The stator core of an eight-pole servo motor is a stack 60 mm long, built from like sheets; at 8,000 motors a year that makes close to a million sheets. The stack is shrunk into a housing bored to 99.84 mm. Inside it turns a rotor 56.6 mm across, which needs a gap of 0.7 mm, and the field alternates at up to 320 Hz.

Twelve coils, one to a tooth, are wound in place by a needle. Each has 75 turns of wire 0.7 mm thick, over slot paper of 0.25 mm, and the needle needs a lane of 2.8 mm between neighbours. A 3 mm pin in the housing, whose tip lies 48.5 mm from the axis, sets the stack's angle. The end insulators locate by three 2.3 mm pegs, 120° apart and 46.5 mm from the axis.

The sheet is M400-50A, 0.5 mm thick, stamped in a progressive die; 120 make the stack. Thinner sheet would lose less at 320 Hz but need more strokes for each motor.

The outside is 100 mm, 0.16 mm over the housing's bore, and the bore is 58 mm. The twelve teeth have parallel sides 8 mm apart, so every layer of wire lies flat against them. The slots end 43.5 mm out along the tooth. The ring behind them is 5 mm at its thinnest, more than half a tooth, which is enough since a tooth's flux splits to both sides. The slot mouths are 3 mm wide to let the needle in.

The notch for the pin is 3.1 mm wide, and the three peg holes are 2.5 mm. All of them lie behind teeth, where the ring is deepest. The notch's floor lies 48 mm from the axis, which gives the pin's tip 0.5 mm of room. With the floor at 48.5 mm, just where the tip ends, the shrink fit would open only 0.08 mm between them, and a pin pressed in 0.1 mm too deep would bear on the stack. The notch leaves 4.5 mm of ring behind that tooth, still more than half a tooth.

CAD program (FreeCAD, mm):

```python
"""Stator lamination."""

import math
import FreeCAD as App
import Part
from FreeCAD import Vector

STATOR_D = 100
SHEET = 0.5
TEETH, STATOR_BORE, TOOTH_W, TOOTH_NECK, SLOT_FLOOR = 12, 58, 8, 31.3, 43.5
SLOT_MOUTH = 3
SLOT_LIP = 30.3
SLOT_R = 0.8
PEGS = 3
PEG_AT = 46.5
PEG_HOLE = 2.5
NOTCH_W = 3.1
NOTCH_FLOOR = 48  # 0.5 clear of the tip of the housing's pin
TOOTH_PITCH = 360 / TEETH

ORIGIN = Vector(0, 0, 0)
Z = Vector(0, 0, 1)


def polar(r, angle):
    return r * math.cos(math.radians(angle)), r * math.sin(math.radians(angle))


def turned(point, angle):
    c, s = polar(1, angle)
    return point[0] * c - point[1] * s, point[0] * s + point[1] * c


def upright_edges(shape):
    return [e for e in shape.Edges if e.BoundBox.ZLength > SHEET / 2]


def slot_outline():
    """One slot along x, between two parallel-sided teeth."""
    half = TOOTH_PITCH / 2
    side = [(STATOR_BORE / 2 - 2, SLOT_MOUTH / 2), (SLOT_LIP, SLOT_MOUTH / 2), turned((TOOTH_NECK, -TOOTH_W / 2), half), turned((SLOT_FLOOR, -TOOTH_W / 2), half)]
    outline = [(x, -y) for x, y in side] + [(SLOT_FLOOR / polar(1, half)[0], 0)] + side[::-1]
    points = [Vector(x, y, 0) for x, y in outline]
    slot = Part.Face(Part.makePolygon(points + points[:1])).extrude(Z * SHEET)
    return slot.makeFillet(SLOT_R, [e for e in upright_edges(slot) if e.CenterOfMass.x > SLOT_LIP - 0.01])


def stator_rim(d):
    """The notch, behind the lowest tooth, clocks the sheets in the stack and the stack in the housing."""
    # the seam of the cylinder falls in the notch
    rim = Part.makeCylinder(d / 2, SHEET).rotated(ORIGIN, Z, -90)
    notch = Part.makeBox(NOTCH_W, d / 4, SHEET, Vector(-NOTCH_W / 2, -NOTCH_FLOOR - d / 4, 0))
    return rim.cut(notch.makeFillet(0.3, upright_edges(notch)))


def stator_section():
    # the seam of the bore falls in the first slot
    bore = Part.makeCylinder(STATOR_BORE / 2, SHEET).rotated(ORIGIN, Z, TOOTH_PITCH / 2)
    slot = slot_outline()
    slots = [slot.rotated(ORIGIN, Z, (i + 0.5) * TOOTH_PITCH) for i in range(TEETH)]
    return stator_rim(STATOR_D).cut(bore).cut(slots)


pegs = [Part.makeCylinder(PEG_HOLE / 2, SHEET, Vector(*polar(PEG_AT, i * 360 / PEGS), 0)) for i in range(PEGS)]
sheet = stator_section().cut(pegs)

result = sheet.removeSplitter()
Part.show(result)
```
